Design the guide for the sliding post that carries a band saw's upper blade guide.

Datum: the front face of a rail, at mid-height, on the post's centre plane. Dimensions are sideways (left positive) and up.

- Post: 25 mm square, front face 40 forward. A rack is cut in its right face, which must not rub. A pressure plate in front pushes the post back and left to lock it.
- Plate: two M5 shoulder screws at +32, -44 and +48; a 10 mm lock screw passes through at +27, +2.
- Rail: M8 threads at +27, -28 and +30.
- Gear: 38 mm across, 14 wide, centred 25 forward, at -27.6, -7. Worm above it: 28 mm across, at +22.
- Gear bracket, in front: two M6 screws at -34, -47 and +54.

The blade pushes the post back with 150 N, up to 428 mm below the datum. Chips and mist; monthly greasing. 400 a year.

The load hangs far below, so length matters most. The housing is 125 mm long, five times the post's width, and reaches 60 mm below the datum. Its lower edge then takes 150 x (368 + 125)/125 = 590 N, which is light for iron.

The post runs in an open channel. Its back and left walls are the reference faces, with 0.05 mm of play; on the right, the rack's tips stand 0.3 mm clear. Locking therefore always seats the post in the same corner.

On the left the front face is cut back 1.85 mm, except for a 3.9 mm heel at the edge. The pressure plate rocks on that heel, so the lock screw drives its other side against the post. The rail screws' heads are sunk 11 mm, under the plate.

A cast pocket on the right makes room for gear and worm and leaves a 6 mm floor. A grease nipple on the left feeds the post's left face through a 5 mm drilling.

Grey iron, sand cast, then milled, drilled and tapped in three set-ups. It is painted.

The part in CadQuery (millimetres):

```python
"""Post housing.

x runs back from the post's front face, y left from its centre plane and z up from the housing's lower end;
the brief's datum is at (40, 0, 60).
"""

import math

import cadquery as cq

PITCH = {3: 0.5, 4: 0.7, 5: 0.8, 6: 1, 8: 1.25, 10: 1.5, 12: 1.75, 16: 2}
CLEAR = {3: 3.4, 4: 4.5, 5: 5.5, 6: 6.6, 8: 9, 10: 11, 12: 13, 16: 17}
STOCK = 2.5
DRAFT = 1.5
PLATE = 4
HEAD_DEEP = 160
RAIL_T = 15
RAIL_X = HEAD_DEEP - PLATE - RAIL_T
POST = 25
POST_X = 101
HOUSING_Z, HOUSING_H, HOUSING_Y = 1380, 125, (-50, 50)
HOUSING_HOLES, BRACKET_HOLES, PLATE_HOLES, HEEL_H = [(27, 32), (27, 90)], [(-34, 13), (-34, 114)], [(32, 16), (32, 108)], 1.8
RACK_CLEAR = 0.3
LOCK_Y = 27
LOCK_Z = 1442
HOUSING_NIPPLE = (POST / 2, HOUSING_Y[1] - 2, 76)
SPOT_DEEP = 1.5


def block(x0, x1, y0, y1, z0, z1):
    return cq.Workplane("XY", origin=(x0, y0, z0)).box(x1 - x0, y1 - y0, z1 - z0, centered=False)


def holes(d, points, x, depth):
    """Drillings at points (y, z), from x towards the back."""
    return cq.Workplane("YZ", origin=(x, 0, 0)).pushPoints(points).circle(d / 2).extrude(depth)


def core_drill(d):
    return round(d - PITCH[d], 1)


def blind_threads(d, points, x, depth):
    return holes(d, points, x, depth).union(holes(core_drill(d), points, x, depth + 2 * PITCH[d]))


def post_housing_casting():
    """The casting with its front, back and ends machined; its sides keep their draft."""
    lean = math.tan(math.radians(DRAFT))
    front, back = (deep + STOCK + 0.05) * lean, STOCK * lean
    body = (
        cq.Workplane("XY")
        .polyline([
            (-0.05, HOUSING_Y[0] + front),
            (deep, HOUSING_Y[0] + back),
            (deep, HOUSING_Y[1] - back),
            (-0.05, HOUSING_Y[1] - front),
        ])
        .close()
        .extrude(HOUSING_H)
    )
    y0, y1, z0, z1 = HOUSING_Y[0] - 20, -4, 26, 104
    pocket = (
        cq.Workplane("YZ", origin=(-STOCK, (y0 + y1) / 2, (z0 + z1) / 2))
        .placeSketch(cq.Sketch().rect(y1 - y0, z1 - z0).vertices().fillet(8))
        .extrude(deep - 6 + STOCK, taper=DRAFT)
        .faces(">X")
        .edges()
        .fillet(3)
    )
    return body.cut(pocket)  # room for gear and worm


deep, way = RAIL_X - POST_X, POST / 2 + 0.05
nipple = cq.Workplane("XZ", origin=HOUSING_NIPPLE)

result = (
    post_housing_casting()
    .cut(block(-1, POST + 0.05, -POST / 2 - RACK_CLEAR, way, 0, HOUSING_H))
    .cut(block(-1, HEEL_H, 0, HOUSING_Y[1] - 5, 0, HOUSING_H))  # the pressure plate rocks on the heel that is left
    .cut(holes(CLEAR[10], [(LOCK_Y, LOCK_Z - HOUSING_Z)], 0, deep))
    .cut(holes(CLEAR[8], HOUSING_HOLES, 0, deep))
    .cut(holes(14, HOUSING_HOLES, 0, 11))
    .cut(blind_threads(5, PLATE_HOLES, HEEL_H, 11))
    .cut(blind_threads(6, BRACKET_HOLES, -0.05, 17))
    .cut(nipple.circle(14 / 2).extrude(-2 * SPOT_DEEP))
    .cut(nipple.circle(6 / 2).extrude(8))
    .cut(nipple.circle(core_drill(6) / 2).extrude(HOUSING_NIPPLE[1]))
)
```
